An air cylinder turns a robot's wrist through a toothed rod, and this piston drives the rod. Heights are from the cylinder's floor. The bore is 56 mm and the room is 56 high, with a 5 mm air port centred 4 mm from each end. The stroke is 31.4 mm, and other stops end it, so the piston must never touch floor or lid. At the bottom of the stroke the rod, 16 mm thick with an M6 thread in its top, ends 5 mm up. A 30 x 5 mm disc magnet must then be centred about 21 mm up, level with a sensor. Pressure is 0.49 MPa, at most 0.79, on either side. The bore is hard-anodised aluminium with greased air. We make 300 wrists a year, with one piston each.

Room less stroke is 24.6 mm. Leaving 1 mm at each end makes the piston 22.5 mm high. It is turned from 6061-T6 bar and hard-anodised against wear. The running face and the rod's recess are cut in one chucking, so that they are concentric.

The outside is 55.76 mm. A groove 4 wide with a 51 mm floor holds a 51 x 3 O-ring, squeezed by 0.5 mm. Both ends step down to 40 mm over 5 mm. Without these steps the piston would cover the ports at the ends of its stroke.

A 16 mm recess, 4 deep, centres the rod, and an M6 screw from above holds it. At 0.79 MPa the rod side pulls with 0.79 x 2,262 = 1.8 kN, or 89 MPa in the screw. Its head is sunk 12 mm. The magnet is glued above it in a 30.5 mm seat, 5.2 deep, where it also seals the screw's hole.

The part in CadQuery (millimetres):

```python
"""Wrist piston, at the bottom of its stroke. Its z counts from the wrist's pivot, 80 below the cylinder's floor."""

import cadquery as cq

METRIC = {6: {"clear": 6.6, "sink": 11}}  # ISO 273, ISO 4762
LEAD_IN = 0.5
BORE_D = 56
ROD_D = 16
BORE_FLOOR = 80
PISTON_H = 22.5
PISTON_STEP = (40, 5)
PISTON_Z = (BORE_FLOOR + 1, BORE_FLOOR + 1 + PISTON_H)  # 1 short of both cylinder ends, so that the shock absorbers are the stops
ROD_PILOT = 4
PISTON_SINK = 12
PISTON_SEAL = (51, 3, 4)
MAGNET_SEAT = (30.5, 5.2)


def groove(seal, z, r):
    """The corners of an O-ring's groove in a rising profile."""
    return [(r, z - seal[2] / 2), (seal[0] / 2, z - seal[2] / 2), (seal[0] / 2, z + seal[2] / 2), (r, z + seal[2] / 2)]


PISTON_R = BORE_D / 2 - 0.12
PISTON_SEAL_Z = sum(PISTON_Z) / 2
ROD_TOP = PISTON_Z[0] + ROD_PILOT

step, (bottom, top), pilot = PISTON_STEP[0] / 2, PISTON_Z, ROD_D / 2
low, high = bottom + PISTON_STEP[1], top - PISTON_STEP[1]
profile = [(0, ROD_TOP), (pilot, ROD_TOP), (pilot, bottom + LEAD_IN), (pilot + LEAD_IN, bottom), (step, bottom), (step, low), (PISTON_R - LEAD_IN, low),
           (PISTON_R, low + LEAD_IN), *groove(PISTON_SEAL, PISTON_SEAL_Z, PISTON_R), (PISTON_R, high), (step, high), (step, top), (0, top)]

result = (
    cq.Workplane("XZ")
    .polyline(profile)
    .close()
    .revolve(360, (0, 0), (0, 1))
    .faces(">Z")
    .workplane()
    .cboreHole(METRIC[6]["clear"], METRIC[6]["sink"], PISTON_SINK)
    .faces(">Z")
    .workplane()
    .hole(*MAGNET_SEAT)  # the glued magnet seals the screw's hole
)
```
